Design the piece that holds a camera mast upright on a robot's deck. The mast is a box section, 36 × 26 mm inside with 0.5 mm corner radii, and stands on the deck. One of its wide faces has two 4.5 mm holes, 25 mm apart and 64 mm above the deck, through a 2 mm wall. The 6 mm deck has two 6.6 mm holes, also 25 mm apart, on the mast's long centre line, with screws coming from below. Between them, five 3 mm cables rise through a grommet with an 11 mm bore, whose lip, 14.4 mm across, stands 1 mm above the deck. Somebody may push the mast's top, 490 mm up, with 100 N from any side. It stands in the rain, and 30 are needed a year.

A plug inside the mast keeps the outside clean and lets the cables run straight up. I mill it from 6061 as a block of 35.5 × 25.5 × 75 mm, which leaves 0.25 mm of play a side. Chamfers of 1 mm clear the mast's inner corners.

The push gives 100 × 0.49 = 49 N m. Across the narrow side the foot tips about an edge 11.75 mm from the screws, so they share 49 / 0.01175 = 4.2 kN, or 2.1 kN each. Two M6 threads, 12 mm deep, take that. Two M4 threads in the side draw the mast against the block.

A 15 mm bore passes the cables and clears the grommet's lip by 0.3 mm all round, so the block sits flat on the deck. It is wider than the grommet's bore, so nothing chafes at the step. It leaves 2 mm of metal beside each M6 thread. Non-setting flange sealant under the block keeps the rain out of the deck's holes.

The part in build123d (millimetres):

```python
"""Mast foot."""

from functools import cache
from build123d import *

PITCH = {2.5: 0.45, 3: 0.5, 4: 0.7, 5: 0.8, 6: 1.0, 8: 1.25}
MAST = (40, 30)
FOOT = (35.5, 25.5, 75)
FOOT_SCREW_Z = 64
FOOT_SCREW_X = 12.5
FOOT_BORE = 15
LOW = (Align.CENTER, Align.CENTER, Align.MIN)
HIGH = (Align.CENTER, Align.CENTER, Align.MAX)
UP, DOWN = (0, 0, 1), (0, 0, -1)


def on_face(points, z, way=UP):
    return [Plane((x, y, z), z_dir=way).location for x, y in points]


def drilled(places, d, depth):
    with Locations(*places):
        Cylinder(d / 2, depth, align=HIGH, mode=Mode.SUBTRACT)


def tapped(places, m, depth):
    """Blind threads, with the core hole three pitches deeper."""
    drilled(places, m, depth)
    drilled(places, m - PITCH[m], depth + 3 * PITCH[m])


def foot_holes(x=0, y=0):
    return [(x + dx * FOOT_SCREW_X, y) for dx in (-1, 1)]


def on_mast(points, side):
    """Places on the near (-1) or far (1) face."""
    return [Plane((x, side * MAST[1] / 2, z), x_dir=(1, 0, 0), z_dir=(0, side, 0)).location for x, z in points]


@cache
def make_mast_foot():
    with BuildPart() as foot:
        Box(*FOOT, align=LOW)
        chamfer(foot.edges().filter_by(Plane.XZ), 1)
        Hole(FOOT_BORE / 2)
        tapped(on_face(foot_holes(), 0, DOWN), 6, 12)
        tapped([p * Pos(0, 0, (FOOT[1] - MAST[1]) / 2) for p in on_mast([(x, FOOT_SCREW_Z) for x, _ in foot_holes()], -1)], 4, 10)
    return foot.part


result = make_mast_foot()
```
